Where the end walls of a robot's box shell meet its top, two 3 mm ABS sheets join edge to edge, and pieces behind the joint must hold them together. From the wall's outside top corner, the top slopes inward, rising 23 mm over 24; a metal plate inside begins 16 mm in, 5 mm above that corner, and must stay clear as the shell is lowered. The rear wall is bowed to a radius of 1,300 mm, hands push on the shell with up to 40 N, and 1,200 pieces are needed a year.

Two 3 mm edges give too little area for cement, so each piece laps both sheets from inside. ABS bonds to ABS with the same solvent cement, and a constant section can be sawn from strip.

The section is 10.4 mm deep. One face stands 14.7 mm high against the wall; the top is cut at the slope's angle, 14.4 mm long. The lowest 1.8 mm of this cut lies below the edge of the sloping sheet, so 12.6 mm laps it: 504 mm² of bond, against 588 mm² on the wall. Its inner face ends 13.5 mm in, 2.5 mm short of the metal plate.

A length of 40 mm is short enough to ignore the bow: the curve departs from a straight face by 20²/2,600 = 0.15 mm, which the cement fills. One shape therefore serves both ends. If a single piece takes the whole 40 N on its wall face, 588 mm², the bond there sees 0.07 MPa on average. The bond to the top lies some 13 mm higher, so the push also pries on it: 40 × 13 = 520 N·mm over 40 × 12.6²/6 = 1,058 mm³ adds 0.5 MPa at its edge, still little beside the several MPa that a sound cemented ABS joint holds.

CAD program (OpenSCAD, mm):

```openscad
// End cleat.

$fn = 96;

WALL = 3;  // all shells
WALL_TOP = 789;
BOX_TOP = 812;
BOND = 0.1;
BEVEL = 24;
CLEAT_W = 10.4;
CLEAT_Z = 773;
END_CLEAT = 40;

slope = BEVEL / (BOX_TOP - WALL_TOP);
outer = WALL + BOND;
inner = outer + CLEAT_W;
under = outer * norm([1, slope]);

function cleat_top(inset) = round(10 * (WALL_TOP + (inset - under) / slope)) / 10;

// Inward from the wall's outside, and height above the ground, with the wall's
// top corner at WALL_TOP; its slope lies against the top's bevel.
corners = [
    [outer, CLEAT_Z],
    [inner, CLEAT_Z],
    [inner, cleat_top(inner)],
    [outer, cleat_top(outer)]
];
length = END_CLEAT;

module strip() {
    rotate([90, 0, 90])
        linear_extrude(height = length, center = true)
            polygon(corners);
}

strip();
```
